Six loose gripper fingers hold the tool in a milling spindle. A sprung ring behind them must keep them evenly spaced and fold them inward when the tool is released. Design that ring. Distances run rearward from the shaft's tool face.

- Finger tails end at 50.4 mm. Inside they widen rearward at 30° to the axis, from 12.8 mm across at 45 mm. Pushing them outward there folds the claws.
- The fingers stand 60° apart with 3 mm slits between parallel faces.
- Press on the tails at 17.6 mm diameter, and follow them 0.8 mm forward.
- Shaft bore: 21 mm from 50.7 to 70 mm; a wider groove lies ahead of it. The ring must stay guided in the bore.
- A spring, 20 mm outside and 17 mm inside, pushes from behind with about 39 N when 11.8 mm long. It stands on the shoulder at 70 mm, where the bore ends.
- A 12.4 mm bar slides through the middle and blows cleaning air out sideways, which must escape forward.
- 1 million tool changes, at times poorly greased; 600 a year.

The ring works as a crown: teeth between the fingers, and a pressing edge at the foot of the teeth.

Six slots, 6.35 mm wide and 3 mm deep, take the finger tails. At 17.6 mm diameter a tail is 6.07 mm wide, which leaves 0.14 mm on each side. The slots lie opposite each other in pairs, so three cuts across the turned ring make all six. The outer edge of each slot's floor presses on a 30° tail.

Behind the crown the ring widens to 20.9 mm to run in the 21 mm bore. This step begins 5.5 mm from the front. After the 0.8 mm of travel it is still inside the bore and about 0.3 mm short of the folded finger ends.

The rear face reaches from 14.5 to 20.9 mm and carries the whole spring. The 14.5 mm bore leaves 1 mm round the bar for the air.

42CrMo4 is nitrided because the edge slides on hardened fingers at every change, sometimes nearly dry.

The model, in CadQuery:

```python
"""Finger spacer. Its teeth space the fingers, and the outer edges of its slot floors press under their tails
to fold them. z runs rearward from the front of the teeth, which stands 46.16 mm behind the shaft's tool face
before the ring follows the tails forward."""

import cadquery as cq

EDGE = 0.2
RUN = 0.1
GRIPPER_BORE = 21
FINGERS = 6
CROWN_D = 17.6
CROWN_GAP = 6.35
TOOTH_L = 3
CROWN_L = 12
RIM_Z = 5.5
BORE_D = 14.5

rim = (
    cq.Workplane("XY", origin=(0, 0, RIM_Z))
    .circle((GRIPPER_BORE - RUN) / 2)
    .extrude(CROWN_L - RIM_Z)
    .edges("%CIRCLE")
    .chamfer(EDGE)
)

body = (
    cq.Workplane("XY")
    .circle(CROWN_D / 2)
    .extrude(RIM_Z)
    .faces("<Z")
    .edges()
    .chamfer(EDGE)
    .union(rim)
    .faces(">Z")
    .workplane()
    .hole(BORE_D)
    .edges(cq.selectors.RadiusNthSelector(0))  # both ends of the bore
    .chamfer(EDGE)
)

gaps = (
    cq.Workplane("XY")
    .polarArray(CROWN_D / 2, 0, 360, FINGERS)
    .box(CROWN_D / 2, CROWN_GAP, TOOTH_L, centered=(True, True, False))
)

result = body.cut(gaps)
```
